A slip clutch protects a delivery robot's steering motor, and this part is its core. It sits on a 20 mm shaft with a 6 x 22 mm key, between the inner rings (25.4 mm outside) of two sealed bearings 28 mm apart. Heights count from the lower bearing's face. The housing's floor is at 2 mm. The gear's web, 4 mm thick with a 58 mm bore, turns at 7.5 to 11.5 mm, between two friction rings of 84 x 58 x 1.5 mm; its toothed rim begins at 88 mm diameter. Above come a 3 mm pressure plate, held from turning by three 4 mm dowels on a 47 mm circle, a disc spring of 5.1 kN and an M35 x 1.5 nut, 8 mm high. The clutch slips at 54 N m and runs in grease; 25 a year.

One turned piece does four jobs: friction flange, bearing for the gear, seat for the dowels and thread for the nut. Friction face, step, thread and bore are turned in one holding, so they run true to each other.

The flange is 84 mm across like the friction rings, and 3 mm thick, which leaves 1 mm above the floor. The spring's 5.1 kN, 6.5 mm out from the step, bends it to about 120 MPa, easy for C45.

The gear and rings turn on a 57.9 mm step. It stops 0.5 mm below the pressure plate, so the plate always presses on the friction ring and never on the hub, also after some wear. The dowel holes lie in this step. The dowels take the plate's share of the torque, so none reaches the spring or nut.

The hub fills the 28 mm between the bearings, and its end faces press on the inner rings. Both ends are 25 mm across, so they stay 0.2 mm inside the rings' edge. Ends of 27 mm would close round the keyway, but reach 0.8 mm beyond the rings, over seals that lie only about 0.3 mm deeper and may rub. So the keyway opens at the ends, over 3 mm below and 1 mm above; the key, 22 mm long in the middle of the 28, reaches neither. The keyway is broached. At 54 N m the key's flank bears about 135 MPa.

The model, in FreeCAD:

```python
"""Clutch hub; the lower bearing's face is at z = 75. Flange, the step that gear and linings turn on, and the nut's thread. Its ends press on the bearings' inner rings."""

import math
import FreeCAD as App
import Part
from FreeCAD import Vector

STEER_HUB = (75, 103)
STEER_KEY = (6, 22)
CLUTCH_Z, CLUTCH_T, CLUTCH_LINING, CLUTCH_PINS, GEAR_WEB = 78, 3, (58, 84, 1.5), (47, 3, 60), (88, 4)
CLUTCH_NUT = (35, 52, 8)
BEARING = {6001: (12, 17.1, 28, 8), 6004: (20, 27, 42, 12), 6202: (15, 21.4, 35, 11), 6805: (25, 28.8, 37, 7), 6904: (20, 25.4, 37, 9)}  # bore, inner ring, outside, width


def polar(r, angle, x=0, y=0):
    return x + r * math.cos(math.radians(angle)), y + r * math.sin(math.radians(angle))


def ring(pcd, count, start=0, x=0, y=0):
    return [polar(pcd / 2, start + 360 * k / count, x, y) for k in range(count)]


def spun(*corners):
    """Revolves an outline of (radius, z) about Z."""
    points = [Vector(r, 0, z) for r, z in corners]
    profile = Part.Face(Part.makePolygon(points + points[:1]))
    return profile.revolve(Vector(0, 0, 0), Vector(0, 0, 1), 360)


def holes(z, d, points, depth):
    """Holes that go down from a height."""
    return [Part.makeCylinder(d / 2, depth, Vector(x, y, z - depth)) for x, y in points]


def keyway(w, reach, z0, z1):
    return Part.makeBox(reach, w, z1 - z0, Vector(0, -w / 2, z0))


WEB_Z = CLUTCH_Z + CLUTCH_T + CLUTCH_LINING[2]
CLUTCH_PLATE_Z = WEB_Z + GEAR_WEB[1] + CLUTCH_LINING[2]

(z0, z1), bore, barrel, face, ledge = STEER_HUB, BEARING[6904][0] / 2 + 0.01, CLUTCH_NUT[0] / 2, CLUTCH_Z + CLUTCH_T, CLUTCH_PLATE_Z - 0.5
step, flange = [d / 2 for d in CLUTCH_LINING[:2]]
end = BEARING[6904][1] / 2 - 0.2  # clear of the bearings' seals; the keyway opens here, beyond the key
hub = spun((bore, z0 + 0.5), (bore + 0.5, z0), (end, z0), (end, CLUTCH_Z), (flange, CLUTCH_Z), (flange, face), (step - 0.04, face), (step - 0.04, ledge - 0.3), (step - 0.34, ledge),
           (barrel, ledge), (barrel, z1 - 2), (barrel - 1, z1 - 1), (end, z1 - 1), (end, z1), (bore + 0.5, z1), (bore, z1 - 0.5))
hub = hub.cut(keyway(STEER_KEY[0], 12.8, z0, z1))
hub = hub.cut(holes(ledge, 4, ring(*CLUTCH_PINS), ledge - CLUTCH_Z))

result = hub
Part.show(result)
```
